The winch on top of our X-ray stand's column needs its rear half enclosed. The winch stands on a steel deck, 393.6 × 491.6 mm and 8 mm thick, with 23.8 mm corner radii. Take the deck's centre, at mid-thickness, as datum; y runs back and z up.

The front half is already covered, to 0.5 mm short of y = 0. The deck's edge has M4 threads at y = 60 on both sides and in the middle of the back. A flange under the deck reaches down to z = −14 and should be hidden. A cap, 396 × 494 mm outside, closes the top at z = 223.

Inside, a 0.37 kW motor lies along y, with its end at y = 226, and needs air. In a power cut a technician puts a slim socket on its shaft, a hexagon of 10 mm across flats, at x = 0, z = 167, from behind, with the enclosure's walls in place. No load but a hand. 120 a year.

Only half an enclosure is wanted, open at the front, top and bottom, so one U of sheet does it. I use 1.2 mm DC01, which brings the outside to 396 mm and flush with the cap. It is laser-cut flat with all openings, its two 25 mm corners are rolled, and it is painted.

The U stands from z = −16, just below the flange, to 0.4 mm under the cap. Its legs stop 0.5 mm short of y = 0, so the seam does not bind. Three 4.5 mm holes meet the deck's threads.

The back has sixteen slots of 76 × 6 mm behind the motor, about 70 cm² of opening. They stand in two columns, which leaves a plain strip in the middle. The 16 mm hole for the winding socket goes there, on the shaft's axis. A snap-in plug must close it whenever the motor has power: a finger goes through, and the motor's end, with the shaft turning in it, is only 20 mm behind the sheet.

The model, in build123d:

```python
"""Rear head cover.

Its origin is the deck's centre, at mid-thickness, with z up. It is drawn turned half round:
here y runs forward, so the cover's back lies at y = -247 and FRONT points out of it.
"""

import math
from collections import namedtuple
from build123d import *

UP = (0, 0, 1)
RIGHT = (1, 0, 0)
FRONT = (0, -1, 0)
BACK = (0, 1, 0)
CLEAR = {3: 3.4, 4: 4.5, 5: 5.5, 6: 6.6, 8: 9, 10: 11, 12: 13.5}  # clearance holes, ISO 273 medium


def at(x, y, z, way=UP, across=None):
    """A place whose z points along way. Facing FRONT its x and y are the model's x and z; facing RIGHT, the model's y and z."""
    return Location(Plane((x, y, z), x_dir=across or (BACK if abs(way[0]) > 0.9 else RIGHT), z_dir=way))


def polar(radius, degrees, centre=(0, 0)):
    return centre[0] + radius * math.cos(math.radians(degrees)), centre[1] + radius * math.sin(math.radians(degrees))


def walk(start, heading, moves):
    """Where a course ends, and its heading there. A number runs straight; (radius, degrees) turns, left if positive."""
    for move in moves:
        if isinstance(move, tuple):
            side = math.copysign(90, move[1])
            centre, heading = polar(move[0], heading + side, start), heading + move[1]
            start = polar(move[0], heading - side, centre)
        else:
            start = polar(move, heading, start)
    return start, heading


COLUMN_TOP = 2185
FLANGE_T = 10
DECK_Z, DECK_T = COLUMN_TOP + FLANGE_T, 8
DECK_TOP = DECK_Z + DECK_T
HEAD_W = 396
HEAD_D = 494
HEAD_R = 25
HEAD_SHEET = 1.2
HEAD_BOTTOM = 2183
CAP_Z = 2422
HEAD_SCREW_Y = 60  # from the seam between the two covers
WormBox = namedtuple("WormBox", "half low high thick offset flange reach")
BOX_63 = WormBox(72, 70, 102, 103, 63, 105, 95)
WINCH_FOOT = 30
WINCH_Z = DECK_TOP + WINCH_FOOT + BOX_63.low
KEY_HOLE = 16


def course(start, heading, moves, inset=0):
    """The edges of a course of lines and tangent arcs, shifted to its left by inset."""
    edges = []
    for move in moves:
        half = (move[0], move[1] / 2) if isinstance(move, tuple) else move / 2
        spots = [polar(inset, way + 90, spot) for spot, way in ((start, heading), walk(start, heading, [half]), walk(start, heading, [move]))]
        edges.append(Edge.make_three_point_arc(*spots) if isinstance(move, tuple) else Edge.make_line(spots[0], spots[2]))
        start, heading = walk(start, heading, [move])
    return edges


def band(start, heading, moves, thickness, inset=0):
    """The section of a bent sheet that lies to the left of a course."""
    near, far = course(start, heading, moves, inset), course(start, heading, moves, inset + thickness)
    with BuildSketch() as section:
        make_face([*near, *far, Edge.make_line(near[0] @ 0, far[0] @ 0), Edge.make_line(near[-1] @ 1, far[-1] @ 1)])
    return section.sketch


def channel(width, legs, radius, thickness):
    """The section of a U with its back on y = 0 and these outside sizes."""
    return band((-width / 2, legs), -90, [legs - radius, (radius, 90), width - 2 * radius, (radius, 90), legs - radius], thickness)


HEAD_SCREWS = [at(side * HEAD_W / 2, -HEAD_SCREW_Y, 0, (side, 0, 0)) for side in (-1, 1)] + [at(0, -HEAD_D / 2, 0, FRONT)]
WINDING_HOLE = at(0, -HEAD_D / 2, WINCH_Z + BOX_63.offset - DECK_Z - DECK_T / 2, FRONT)
vents = True

with BuildPart() as cover:
    with BuildSketch(Plane((0, -HEAD_D / 2, HEAD_BOTTOM - DECK_Z - DECK_T / 2))):
        add(channel(HEAD_W, HEAD_D / 2 - 0.5, HEAD_R, HEAD_SHEET))
    extrude(amount=CAP_Z - HEAD_BOTTOM - 0.4)
    with Locations(HEAD_SCREWS):
        Hole(CLEAR[4] / 2, 3)
    if vents:
        with BuildSketch(Plane(at(0, -HEAD_D / 2, 140, FRONT))):
            with GridLocations(120, 14, 2, 8):
                SlotOverall(76, 6)
        extrude(amount=-HEAD_SHEET, mode=Mode.SUBTRACT)
        with Locations(WINDING_HOLE):
            Hole(KEY_HOLE / 2, 3)

result = cover.part
```
